- Connects a gripper finger's crank to the carrier of its fingertip; 8,000 a year.
- Origin at the crank's hinge, x toward the carrier's hinge, 86.5 mm away.
- Both hinges: 5 mm pins with circlips, made for a link 24 mm wide. The bushes are in crank and carrier.
- Crank: 10 mm thick. Its flat top lies 15.7 mm from the hinge, in the direction 15.9° from x, and the link must rest squarely on it with about 550 N. From there the link swings up to 32° off the crank.
- A removable 5 mm pin, 9.7 mm from the hinge in that same direction, locks link and crank.
- Carrier: 14.5 mm thick, rounded to 5.5 mm about its hinge. From there its arm, 11 mm deep, runs 19 mm to the hinge of the finger's inner link, and swings between 49° and 137° from x; the fork must clear it. The inner link's round end, 6 mm in radius, meets this link's edge at the end of the 32° swing.
- Force at the carrier's hinge: up to 480 N.
- Visible, handled by people.

The link is a solid bar, 24 mm wide and 12 mm deep, with a slight bow and fully rounded ends. It is milled from 6061-T6 and anodised black.

Each end is a fork around its neighbour with 0.15 mm of play a side: 10.3 mm for the crank and 14.8 mm for the carrier. That leaves cheeks of 6.85 and 4.6 mm.

The crank's slot does two jobs. Its floor lies 15.7 mm from the hinge, square to the 15.9° direction, and is the face that rests on the crank. The slots run out at both sides, so the cutter leaves flat floors that meet the cheeks squarely.

Stresses are low. At the carrier's pin, 480 N over 2 × 4.6 × 7 mm gives 7 MPa. Stopping the crank puts 550 N on the floor's edge, 5.8 mm to the side of the hinge, and bends the other fork with about 3.2 N m, or 10 MPa. 6061 is therefore strong enough.

Three Ø5 holes take the two hinge pins and the locking pin.

Milling alone would leave all edges sharp, which won't do for a part that people handle. The edges round both side faces therefore have a 0.5 mm chamfer; those of the slots are only deburred, so that the crank's floor keeps its width, and so are those of the holes, so that the circlips keep their seats.

The part in CadQuery (millimetres):

```python
"""Outer link."""

from math import acos, atan2, cos, degrees, radians, sin
import cadquery as cq

CRANK_PIVOT = cq.Vector(30.6, 54.9)
PIVOT_D = 5
CRANK = 31.75
CRANK_T = 10
CRANK_OPEN = -6.7
HUMP = cq.Vector(23.7, 9.7)
HUMP_R = 6
INNER_LINK, INNER_OPEN, LINK_R, LINK_W = 100, 49.6, 6, 24
OUTER_BEND, OUTER_BEND_R, OUTER_FORK, OUTER_FORK_SLOPE = cq.Vector(20, -25.5), 30, 13.5, 22
CARRIER_T = 14.5
SIDE_PLAY = 0.15
EDGE_CHAMFER = 0.5


def polar(r, angle):
    return cq.Vector(r * cos(radians(angle)), r * sin(radians(angle)))


def heading(v):
    return degrees(atan2(v.y, v.x))


CRANK_TIP = CRANK_PIVOT + polar(CRANK, CRANK_OPEN)
OUTER_TIP = CRANK_PIVOT + polar(INNER_LINK, INNER_OPEN)
OUTER_LINK = (OUTER_TIP - CRANK_TIP).Length
OUTER_OPEN = heading(OUTER_TIP - CRANK_TIP)
STOP_FACE, STOP_ANGLE = HUMP.y + HUMP_R, 90 + CRANK_OPEN - OUTER_OPEN


def belt_outline(*circles):
    """The outline that runs anticlockwise round circles (centre, radius); a negative radius is a hollow."""
    circles = [(cq.Vector(centre), r) for centre, r in circles]
    lines = []
    for (a, ra), (b, rb) in zip(circles, circles[1:] + circles[:1]):
        side = polar(1, heading(b - a) - degrees(acos((ra - rb) / (b - a).Length)))
        lines.append((a + side * ra, b + side * rb))
    outline = cq.Workplane("XY").moveTo(lines[0][0].x, lines[0][0].y)
    for (_, end), (onward, _) in zip(lines, lines[1:] + lines[:1]):
        outline = outline.lineTo(end.x, end.y).tangentArcPoint((onward.x, onward.y), relative=False)
    return outline.close()


OUTER_HOLES = ((0, 0), (OUTER_LINK, 0), polar(HUMP.y, STOP_ANGLE))  # a pin through the last and the crank locks the pads parallel
OUTER_SLOTS = (  # a point on the floor, the way out, and the width; the floors have square corners
    (polar(STOP_FACE, STOP_ANGLE), STOP_ANGLE + 180, CRANK_T + 2 * SIDE_PLAY),
    (cq.Vector(OUTER_LINK, 0) - polar(OUTER_FORK, OUTER_FORK_SLOPE), OUTER_FORK_SLOPE, CARRIER_T + 2 * SIDE_PLAY),
)


def outer_link_outline():
    return belt_outline(((0, 0), LINK_R), (OUTER_BEND, LINK_R - OUTER_BEND_R), ((OUTER_LINK, 0), LINK_R), (OUTER_BEND, OUTER_BEND_R + LINK_R))


link = outer_link_outline().extrude(LINK_W / 2, both=True)
link = link.faces("<Z or >Z").edges().chamfer(EDGE_CHAMFER)  # before slots and holes, whose edges are only deburred
for floor, way, width in OUTER_SLOTS:
    slot = cq.Workplane("XY").box(30, 40, width, centered=(False, True, True))
    link = link.cut(slot.rotate((0, 0, 0), (0, 0, 1), way).translate(floor))
link = link.cut(cq.Workplane("XY").pushPoints(OUTER_HOLES).circle(PIVOT_D / 2).extrude(LINK_W, both=True))

result = link
```
